In a gripper head one air cylinder moves the first carriage, and a double-armed lever with two links must move the second by the same distance the other way. Design the lever.

- Pivot: a fixed 16 mm journal, with a wrapped bush 18 mm outside and 10 mm long. This axis is the datum.
- Links: one on each arm, 60 mm from the pivot and exactly opposite each other, on shoulder screws with M8 threads.
- Each link pulls or pushes with up to 640 N; both forces point the same way.
- Swing: about 120 degrees, 15 times an hour, for ten years.
- Oil and grinding dust.
- 20 pieces a year.

Equal travel depends on the two arms being equal, so all three holes lie on one line, 60 mm either side of the pivot. The shape is a flat bar, laser-cut from 10 mm S235; the thickness equals the length of the bush and gives the M8 screws 10 mm of thread.

Bending is greatest at the pivot: 640 N × 60 mm = 38 N m. There the lever is about 35 mm wide, less the 18 mm bore, and sees some 21 MPa. That is low enough for a load that reverses with every grip. Towards the ends, where the moment fades, it tapers to 22 mm, which still leaves 8 mm of steel beside each thread.

The pivot hole is reamed for the bush after cutting. Zinc plating replaces paint, because washers rub on both faces and a paint film would wear and change the end play. The bore is masked.

The part in FreeCAD (millimetres):

```python
"""Rocker."""

import FreeCAD as App
import Part
from FreeCAD import Vector

ROCKER_R = 60
LINK_T = 10
JOURNAL_BUSH = 18


def both_sides(*corners):
    """The corners of a right half, followed by those of the left."""
    return [*corners, *[(-c[0], *c[1:]) for c in reversed(corners) if c[0]]]


def make_rocker():
    corners = both_sides((0, -18), (ROCKER_R + 12, -11), (ROCKER_R + 12, 11), (0, 18))
    points = [Vector(x, y, 0) for x, y in corners]
    rocker = Part.Face(Part.makePolygon(points + points[:1])).extrude(Vector(0, 0, LINK_T))

    # Upright edges: the two in the middle, then the four at the ends
    upright = [e for e in rocker.Edges if abs(e.CenterOfMass.z - LINK_T / 2) < 1e-3]
    rocker = rocker.makeFillet(60, [e for e in upright if abs(e.CenterOfMass.x) < 1e-3])
    upright = [e for e in rocker.Edges if abs(e.CenterOfMass.z - LINK_T / 2) < 1e-3]
    rocker = rocker.makeFillet(10, [e for e in upright if abs(e.CenterOfMass.x) > ROCKER_R])

    holes = [Part.makeCylinder(JOURNAL_BUSH / 2, LINK_T + 2, Vector(0, 0, -1))]
    for x in (-ROCKER_R, ROCKER_R):
        holes.append(Part.makeCylinder(4, LINK_T + 2, Vector(x, 0, -1)))
    return rocker.cut(holes)


result = make_rocker()
Part.show(result)
```
